A hand valve has to hang under a forearm tube, just ahead of the wearer's grip, and this part carries it. Use the valve's middle as datum, with x forward and y up. The valve body is 27 mm long in x, 46 mm high and 18 mm thick, with air fittings screwed into its front and rear. Two M3 screws pass through it at x = −9.5, y = ±18.5.

The forearm is a 25 mm square steel tube with 2.5 mm corners, and its middle runs at y = 63. The outer sides of valve and tube are level with each other. A 6 mm lock pin is pulled out through the tube at x = 9, y = 63 and must pass freely. A finger works the lever with about 5 N. The arm is coated after assembly of its steelwork. 40 a year.

Valve and tube share one outer plane, so a flat plate does the job without a bend. Laser-cut S355, 3 mm thick, can be welded to the tube, and 5 N from a finger hardly loads it; the thickness is for knocks.

Beside the valve the plate is 28 mm wide, only 1 mm more than the body, so it stays out of the way of the fittings at front and rear. It reaches 2 mm below the body. Above, it widens to 36 mm, which leaves 9 mm of steel ahead of the lock pin's hole. That hole is 7.5 mm, so the pin does not catch on it.

The top edge stops at y = 72, 3.5 mm short of the tube's top, which leaves a ledge for the weld along it. Two 3.4 mm holes take the valve's screws, and the outer corners are rounded to 2 mm.

The part in FreeCAD (millimetres):

```python
"""Valve plate. About the valve's middle, x forward and y up."""

import FreeCAD as App
import Part
from FreeCAD import Vector

TUBE = 25
PLATE = 3
M3_CLEAR = 3.4
LOCK_AT = 374
LOCK_HOLE = 6.5
VALVE_AT, VALVE_DROP = 365, 63
VALVE_PLATE_TOP, VALVE_PLATE_WIDTH, VALVE_PLATE_NECK, VALVE_PLATE_SHOULDER = 9, 36, 28, 20
VALVE_LENGTH = 46
VALVE_SCREW_Y = 9.5
VALVE_SCREW_Z = 18.5

rear, top, foot = -VALVE_PLATE_NECK / 2, VALVE_DROP + VALVE_PLATE_TOP, -VALVE_LENGTH / 2 - 2
front, shoulder = rear + VALVE_PLATE_WIDTH, VALVE_DROP - TUBE / 2

points = [(rear, foot), (-rear, foot), (-rear, shoulder - VALVE_PLATE_SHOULDER), (front, shoulder), (front, top), (rear, top)]
outline = Part.makePolygon([Vector(x, y, 0) for x, y in points + points[:1]])
plate = Part.Face(outline).extrude(Vector(0, 0, PLATE))
corners = [e for e in plate.Edges if abs(e.CenterOfMass.z - PLATE / 2) < 0.01]
plate = plate.makeFillet(2, corners)

holes = [Part.makeCylinder(LOCK_HOLE / 2 + 0.5, PLATE + 2, Vector(LOCK_AT - VALVE_AT, VALVE_DROP, -1))]
for y in (VALVE_SCREW_Z, -VALVE_SCREW_Z):
    holes.append(Part.makeCylinder(M3_CLEAR / 2, PLATE + 2, Vector(-VALVE_SCREW_Y, y, -1)))
plate = plate.cut(holes)

result = plate
Part.show(result)
```
